We need 200 stiffeners a year, two for each machine base. The base is an inverted tray of 6 mm stainless sheet, and a stiffener runs across its underside from one side wall to the other.

The flat between the tray's side bends is 554 mm wide. The tray's underside is 124 mm above the floor, and its walls end 20 mm above it. Along the tray, a stiffener has 100 mm of free length. The front one lies under ballast and a controller, together about 90 kg; assume that all of it rests at mid-span. Sag under this load should stay below 0.3 mm. The underside gets wet when the floor is cleaned, and nobody can reach it for repainting.

A closed section gives stiffness in both directions and two flat faces to weld against. I take stock box tube, 60 mm wide, 40 mm high and 3 mm thick, with the wide face against the sheet.

For 883 N at the middle of a 550 mm span, the moment is 883 × 550 / 4 = 121,000 N mm. With a section modulus of about 6700 mm³ that is 18 MPa. The tube sags by about 0.11 mm even without help from the sheet, so a taller section isn't needed, and 84 mm stays free above the floor.

The length of 550 mm leaves 2 mm at each end, clear of the tray's bend radii. The material is 304, since paint underneath couldn't be renewed. Two square saw cuts make the piece; it has no holes.

The model, in build123d:

```python
"""Cross tube, lying along x. The origin is at its middle, 104 mm above the floor."""

from build123d import *

BED_W = 550
CROSS_W = 60
CROSS_H = 40
CROSS_WALL = 3


def break_edges(edges, size):
    """Chamfers the given edges of the piece that is being built. With size 0, as here, they stay as the saw leaves them."""
    if size:
        chamfer(edges, size)


width = CROSS_W
height = CROSS_H
wall = CROSS_WALL
length = BED_W
edge = 0

with BuildPart() as tube:
    with BuildSketch(Plane.YZ):
        RectangleRounded(width, height, 2 * wall)
        RectangleRounded(width - 2 * wall, height - 2 * wall, wall, mode=Mode.SUBTRACT)
    extrude(amount=length / 2, both=True)
    break_edges(tube.edges().filter_by(Axis.X, reverse=True), edge)

result = tube.part
```
